Spray must stay out of a battery switch's keyhole while its key is in, and the part that does this rides on the key's 8 mm round steel stem, coming off the switch with it every time. Measured from the rim of the switch's neck with the key off, the neck is 20 mm across and runs 28 mm down to the panel, the stem's tip is 16.5 mm down, a 3 mm pin, 14 mm long, crosses the stem 12 mm down, and the stem is straight up to 22 mm above the rim; turning the key on sinks it 3 mm. The part goes on over the stem's tip before the pin is fitted and is then pushed back to bare the pin's hole, it meets sun, salt, battery fumes and -30 to 70 °C, and 20,000 are needed a year.

The cap has to hold the stem harder than the neck, or it stays behind on the switch. Its crown is 3 mm thick with a 7.1 mm hole, 11% under the stem. Two ribs of 19.6 mm touch the neck with only 2% of stretch. I estimate 18 N of grip against 5.5 N, still to be tested.

EPDM of 60 Shore A stands sun, frost and battery fumes. It is compression moulded, parted at the flange's face; the ribs are 0.7 mm high, so they strip off the core.

The 21 mm bore clears the neck by 0.5 mm and the pin's ends by 3.5 mm. At 32 mm long, with the crown's inner face 5.5 mm above the rim when the key is off, the mouth stops 1.5 mm off the panel when the key is on. The mouth opens to 22 mm to find the neck, and a 27 mm flange stiffens it. The skirt is 1.75 mm thick.

The model, in OpenSCAD:

```openscad
// Cap, drawn mouth up: Z = 0 is the crown's outer face, 8.5 mm above the neck's rim with the key off, and Z runs toward the panel.

$fn = 96;

CAP_D = 24.5;
CAP_L = 32;
SHOULDER_R = 3.5;
FLANGE_D = 27;
FLANGE_T = 0.8;
FLARE_R = 1;
MOUTH_D = 22;
MOUTH_STEP = 0.8;
BORE_D = 21;
LIP_D = 19.6;  // two ribs seal lightly on the switch's 20 mm neck
LIP_W = 0.8;
LIPS_AT = [2, 6];  // from the mouth
CROWN_T = 3;  // grips the stem three times as hard as the ribs grip the neck, so the cap goes on and off with the key
CROWN_HOLE_D = 7.1;  // stretches over the stem and seals on it

function arc(centre, r, from, to, steps = $fn / 4) =
    [for (i = [0 : steps])
        let (a = from + (to - from) * i / steps)
        centre + r * [cos(a), sin(a)]];

module wall() {
    polygon(concat(
        [[CROWN_HOLE_D / 2, 0]],
        arc([CAP_D / 2 - SHOULDER_R, SHOULDER_R], SHOULDER_R, -90, 0),
        arc([CAP_D / 2 + FLARE_R, CAP_L - FLANGE_T - FLARE_R], FLARE_R, 180, 90),
        [
            [FLANGE_D / 2, CAP_L - FLANGE_T],
            [FLANGE_D / 2, CAP_L],
            [MOUTH_D / 2, CAP_L],
            [MOUTH_D / 2, CAP_L - MOUTH_STEP],
            [BORE_D / 2, CAP_L - MOUTH_STEP]
        ],
        arc([BORE_D / 2 - SHOULDER_R / 2, CROWN_T + SHOULDER_R / 2], SHOULDER_R / 2, 0, -90),
        [[CROWN_HOLE_D / 2, CROWN_T]]
    ));
}

module lip() {
    offset(r = LIP_W / 3)
        offset(delta = -LIP_W / 3)
            square([BORE_D - LIP_D, LIP_W], center = true);
}

module lips() {
    for (depth = LIPS_AT)
        translate([BORE_D / 2, CAP_L - depth])
            lip();
}

rotate_extrude() {
    wall();
    lips();
}
```
